This is the fixed half of a propeller motor on a crop-spraying drone. Heights are from its foot, which stands on a flat arm 50 mm wide.

- Two bearings, 10 x 19 x 5 mm: the lower at 6 to 11 mm, the upper at 27 to 32 mm. Propeller thrust pushes the lower one up with 117 N; landings push the upper one down.
- Stator: 24 mm bore, from 16 to 31 mm, with 3.5 N m of torque. Its coils reach down to 12 mm, between radii 19 and 29 mm.
- The turning bell is 71 mm across. Its lower edge is at 14 mm and its ceiling at 37 mm.
- Four M4 screws rise 5 mm past the foot, on a 32 mm circle at 45° to the arm.
- A 9 mm bush for the phase wires stands 20 mm from the axis, toward the hub.
- Cooling air must reach the coils from outside.
- Outdoors, in spray mist. 1,200 a year.

Both bearings and the stator must share one axis, so a single turned piece carries them all. 6061 is light and takes heat from the coils; anodising protects it.

Each bearing seat is bored to 18.99 mm from its own end. Between them the bore narrows to 16.5 mm, leaving shoulders at 11 and 27 mm. Thrust and landing loads therefore meet solid metal and don't rely on the press fit.

The stator stands on a step at 16 mm and is bonded to a 23.95 mm tower. The bond sees 3,500 / 12 = 292 N over 1,130 mm², about 0.26 MPa.

The floor is 7 mm thick, which takes the screws' 5 mm in tapped holes. Outside the screws, 36 milled slots 4 mm wide let air through and leave fins. A rim up to 13 mm ties the fins together and stays 1 mm below the bell.

The model, in CadQuery:

```python
"""Motor base."""

import math
import cadquery as cq

EDGE_BREAK = 0.3  # on cut edges that a hand or a lead meets


def sin(a):
    return math.sin(math.radians(a))


def cos(a):
    return math.cos(math.radians(a))


def polar(r, a, across=0):
    return (r * cos(a) - across * sin(a), r * sin(a) + across * cos(a))


MOTOR_PCD = 32  # motor foot, 4 x M4 on a 32 circle
MOTOR_HOLES = [polar(MOTOR_PCD / 2, a) for a in (45, 135, 225, 315)]
PHASE_R, PHASE_D = 20, 9  # way for the phase wires through the motor's floor, inboard of the shaft
MOTOR_D, BASE_H, FIN_H, FINS = 71, 13, 8, 36
VENT_W, VENT_R = 4, 29.5
BASE_FLOOR, BASE_RING = 7, 66
TOWER_D, SEAT_D, TOWER_H, TOWER_BORE = 26, 23.95, 33.5, 16.5
BEARING_D = 19
BEARING_W = 5
BEARING_SEAT, BEARING_Z = BEARING_D - 0.01, (6, 27)  # ISO fit M6; one seat from each end, with a shoulder between them
STATOR_Z = 16


def turned(profile):
    """A solid of revolution about Z from (radius, height) corners."""
    return cq.Workplane("XZ").polyline(profile).close().revolve(360, (0, 0, 0), (0, 1, 0))


r, bore, lower, upper = MOTOR_D / 2, BEARING_SEAT / 2, BEARING_Z[0] + BEARING_W, BEARING_Z[1]
base = turned([(bore + 0.5, 0), (r - EDGE_BREAK, 0), (r, EDGE_BREAK), (r, BASE_H - EDGE_BREAK), (r - EDGE_BREAK, BASE_H),
               (BASE_RING / 2, BASE_H), (BASE_RING / 2, BASE_FLOOR), (TOWER_D / 2, BASE_FLOOR), (TOWER_D / 2, STATOR_Z),
               (SEAT_D / 2, STATOR_Z), (SEAT_D / 2, TOWER_H - 0.5), (SEAT_D / 2 - 0.5, TOWER_H), (bore + 0.5, TOWER_H), (bore, TOWER_H - 0.5),
               (bore, upper), (TOWER_BORE / 2, upper), (TOWER_BORE / 2, lower), (bore, lower), (bore, 0.5)])
vents = cq.Workplane("XY").polarArray(VENT_R + 5, 0, 360, FINS).slot2D(10 + VENT_W, VENT_W).extrude(FIN_H)
motor_holes = cq.Workplane("XY").pushPoints(MOTOR_HOLES).circle(2).extrude(BASE_FLOOR)
phase_hole = cq.Workplane("XY").center(-PHASE_R, 0).circle(PHASE_D / 2).extrude(BASE_FLOOR)

result = base.cut(vents).cut(motor_holes).cut(phase_hole)
```
